Between an aluminium housing and its end cap runs a joint that must keep coolant out on three sides. An O-ring already seals the fourth side, the top.

The cap has a U-shaped groove for you, open at the top: 3 mm wide, 0.8 deep, 30.6 across its outer walls, with outer corners of 3.5 mm. Its lower wall lies 4.7 above the cap's lower edge. The housing's flat face closes it. The O-ring, 1 mm cord, lies across the top of both legs, in a groove whose floor is 28.05 above that same edge. The two seals must press on each other, or the corners leak.

Grease, coolant, 0.5 bar inside, -10 to 90 °C. 1,200 a year.

The groove is flat, so a flat U cut from 1 mm NBR sheet is enough and needs no mould. A band of 2 mm is too narrow for a steel-rule die, so the outline is cut singly.

The cap squeezes the sheet from 1 to 0.8 mm, or 20%. The band fills 2 of the groove's 2.4 mm² of section, 83%, which leaves the rubber room to spread.

The corners are the critical places. The gasket stands on the groove's lower wall, so its height is certain. Its legs end 28.15 mm above the cap's lower edge, 0.1 mm proud of the O-ring's floor. The lid then presses the O-ring onto both ends. The outer corners have a 3 mm radius.

The model, in CadQuery:

```python
"""Cap gasket."""

import cadquery as cq

GROOVE_DEPTH = 0.75
SHOULDER_Z, TOP_Z = 24.5, 53.3
TOP_RING_CAP_Y = 13.8
GASKET_T, GASKET_BAND, GASKET_LOW_Z, GASKET_R, GASKET_PROUD = 1, 2, 29.2, 3, 0.1


def rounded_plate(half_width, low, top, r):
    """A plate with its two lower corners rounded."""
    return (
        cq.Workplane("XY", origin=(0, low, 0))
        .box(2 * half_width, top - low, GASKET_T, centered=(True, False, False))
        .edges("|Z").edges("<Y").fillet(r)
    )


def u_band(half_width, low, top, width, r):
    """A band in the shape of a U, by its outer edge. low and top count from the housing's base, the outline's heights from the cap's lower edge, 24.5 above it."""
    low, top = low - SHOULDER_Z, top - SHOULDER_Z
    return rounded_plate(half_width, low, top, r).cut(
        rounded_plate(half_width - width, low + width, top, r - width)
    )


gasket = u_band(TOP_RING_CAP_Y + GASKET_BAND / 2, GASKET_LOW_Z, TOP_Z - GROOVE_DEPTH + GASKET_PROUD, GASKET_BAND, GASKET_R)

result = gasket
```
